Each side of a robot's wrist carries a belt drive and a plug socket that need protection.

Datum: the tilt axis on the fork's flat cheek; x forward.
- The cheek is a long octagon with rounded corners: its flats stand 52 mm off two centres, at x = 0 and x = -84.
- M4 threads, 8 mm deep: (46, 0), (0, ±46), (-84, ±46), (-130, 0).
- Belt and pulleys rise 20 mm above the cheek, the socket 19.5 mm. A 0.5 mm gasket lies between.
- The fork is 96 mm wide, and with a cover on both sides it must pass a 170 mm gap without catching.
- The opposite cheek has the same outline and threads, mirrored.
- Weld spatter, grinding dust, splash, knocks against fixtures.
- 600 a year.

Hot spatter and knocks rule out a thin plastic shell, and 600 a year do not repay a die. The cover is sand-cast in A356 over a core, faced, drilled, tumbled and painted.

It stands 25 mm high with 4 mm walls. With the gasket that leaves 21.5 mm inside, 1.5 mm above the pulleys. Two covers and the fork make 96 + 2 x 25.5 = 147 mm, well inside the gap. The top slopes down to rounded edges, so it slides off a fixture instead of hooking on it. The sides lean 2° for draft.

The outline follows the cheek and is 188 mm long. Outline and holes are symmetrical about the long axis, so one cover fits both sides.

Six bosses inside carry the screws. Each has an 8 mm counterbore, which ends 16 mm below the flat top at a seat 9 mm above the gasket. An M4 x 16 screw then reaches 6.5 mm into the cheek. On the slope the outer rim of each head stands about 1 mm proud, well below the top.

CAD program (CadQuery, mm):

```python
"""Wrist cover. z = 0 is its foot on the gasket, 0.5 mm above the cheek."""

import math
import cadquery as cq


def polar(radius, angle):
    return radius * math.cos(math.radians(angle)), radius * math.sin(math.radians(angle))


def ring(circle, count, start=0):
    return [polar(circle / 2, start + 360 * k / count) for k in range(count)]


CLEAR = {3: 3.4, 4: 4.5, 5: 5.5, 6: 6.6, 8: 9, 10: 11, 12: 13.5, 14: 15.5}
STOCK = 2.5  # machining stock on the castings
CHEEK_R = 52
CHEEK_REAR = -84
CHEEK_CORNER = 32
WRIST_COVER_H = 25
WRIST_COVER_FLAT = 39
WRIST_COVER_WALL = 4
WRIST_COVER_SEAT = 9
COVER_CIRCLE = 46
WRIST_COVER_SPOTS = [(COVER_CIRCLE, 0), (0, COVER_CIRCLE), (CHEEK_REAR, COVER_CIRCLE), (CHEEK_REAR - COVER_CIRCLE, 0), (CHEEK_REAR, -COVER_CIRCLE), (0, -COVER_CIRCLE)]


def cheek_outline(radius):
    """Half an octagon round the wrist centre and half round CHEEK_REAR, with rounded corners; its flats stand radius off those points."""
    corners = [(x + CHEEK_REAR * (x < 0), y) for x, y in ring(2 * radius / math.cos(math.pi / 8), 8, 22.5)]
    return cq.Sketch().polygon(corners + corners[:1]).vertices().fillet(CHEEK_CORNER + radius - CHEEK_R).reset()


def cover_shell(wall, low):
    """A flat-topped dome on the cheek's outline."""
    draft = 2
    lean = math.radians(draft)
    radius = CHEEK_R + 0.2 - wall
    top = WRIST_COVER_H - wall

    # the bevel takes this much off the top and off the drafted side
    inward = CHEEK_R - WRIST_COVER_FLAT - 1 - 0.5 * wall
    side = 16 - 0.7 * wall
    drop = side * math.cos(lean)
    shoulder = top - drop
    shoulder_radius = radius - (shoulder - low) * math.tan(lean)
    slope = math.degrees(math.atan2(inward + side * math.sin(lean), drop))

    skirt = (
        cq.Workplane("XY", origin=(0, 0, low))
        .placeSketch(cheek_outline(radius))
        .extrude(shoulder - low, taper=draft)
    )
    crown = (
        cq.Workplane("XY", origin=(0, 0, shoulder))
        .placeSketch(cheek_outline(shoulder_radius))
        .extrude(drop, taper=slope)
    )
    return (
        skirt.union(crown)
        .edges()
        .filter(lambda e: abs(e.Center().z - shoulder) < 0.01)
        .fillet(12 - wall)
        .faces(">Z")
        .edges()
        .fillet(2)
    )


# screw bosses
boss = cq.Solid.makeCone(5.8, 6.8, WRIST_COVER_H)
bosses = (
    cq.Workplane("XY", origin=(0, 0, -STOCK))
    .pushPoints(WRIST_COVER_SPOTS)
    .eachpoint(lambda loc: boss.moved(loc))
)
room = cover_shell(WRIST_COVER_WALL, -STOCK).cut(bosses)

# stock below the foot
stock = cq.Workplane("XY", origin=(0, 0, -8)).box(320, 120, 8, centered=(True, True, False))

sinks = (
    cq.Workplane("XY", origin=(0, 0, WRIST_COVER_SEAT))
    .pushPoints(WRIST_COVER_SPOTS)
    .circle(8 / 2)
    .extrude(WRIST_COVER_H - WRIST_COVER_SEAT + 6)
)
holes = (
    cq.Workplane("XY", origin=(0, 0, -1))
    .pushPoints(WRIST_COVER_SPOTS)
    .circle(CLEAR[4] / 2)
    .extrude(WRIST_COVER_SEAT + 1.5)
)

result = cover_shell(0, -STOCK).cut(room).cut(stock).cut(sinks).cut(holes)
```
